- Rod of a small hydraulic ram that lifts a model loader's boom; two rams a machine, 10 rods a year.
- Closed, the ram measures 96 mm between pins. The piston's outer face is then 13 mm from the base pin, and the rod end's face 12 mm from its own pin. Stroke is 56 mm.
- Piston and rod end both have M3 threads, at least 4.5 mm deep, and flat faces to seat on.
- The rod slides in a 5 mm gland bore with a 5 x 1 mm O-ring.
- Pressure relieves at 3.5 MPa: 275 N pushing, 206 N pulling.
- Works in grit, wiped only by the O-ring.

96 - 13 - 12 leaves 71 mm between the rod's shoulders. An M3 thread at each end, 4.5 mm long with its undercut, makes it 80 mm overall.

Free-machining stainless steel resists rust where grit wears the surface. The rod is turned, then ground to 4.96 mm and polished, so that it slides in the gland and spares the O-ring. Short tapers at both ends lead it through the seal.

The shoulders take the push; the threads take only the pull. The 2.3 mm undercuts are the weakest sections: 206 N / 4.15 mm² = 50 MPa. As a 152 mm strut, the ram's full length when open, a rod this thick buckles at about 2,400 N, far above 275 N.

CAD program (FreeCAD, mm):

```python
"""Lift piston rod, upright along z.

z = 0 is the shoulder that seats on the piston, 13 mm from the base pin when the ram is closed.
"""

import FreeCAD as App
import Part
from FreeCAD import Vector

ROD_D = 5
PISTON_L = 5
ROD_END = 12
ROD_THREAD = 4.5
LIFT_RAM = (56, 96, 8)
RUN = 0.04


def turned_part(*corners):
    """Revolves the half section (r, z) about z."""
    points = [Vector(r, 0, z) for r, z in corners]
    section = Part.Face(Part.makePolygon(points + points[:1]))
    return section.revolve(Vector(0, 0, 0), Vector(0, 0, 1), 360)


def rod_length(ram):
    return ram[1] - ram[2] - PISTON_L - ROD_END


ram = LIFT_RAM

length = rod_length(ram)
end = [
    (ROD_D / 2 - RUN / 2, -0.5),
    (2.1, 0),
    (1.15, 0),
    (1.15, 1),
    (1.5, 1.35),
    (1.5, ROD_THREAD - 0.35),
    (1.15, ROD_THREAD),
    (0, ROD_THREAD),
]

result = turned_part(*[(r, -z) for r, z in end[::-1]], *[(r, length + z) for r, z in end])
Part.show(result)
```
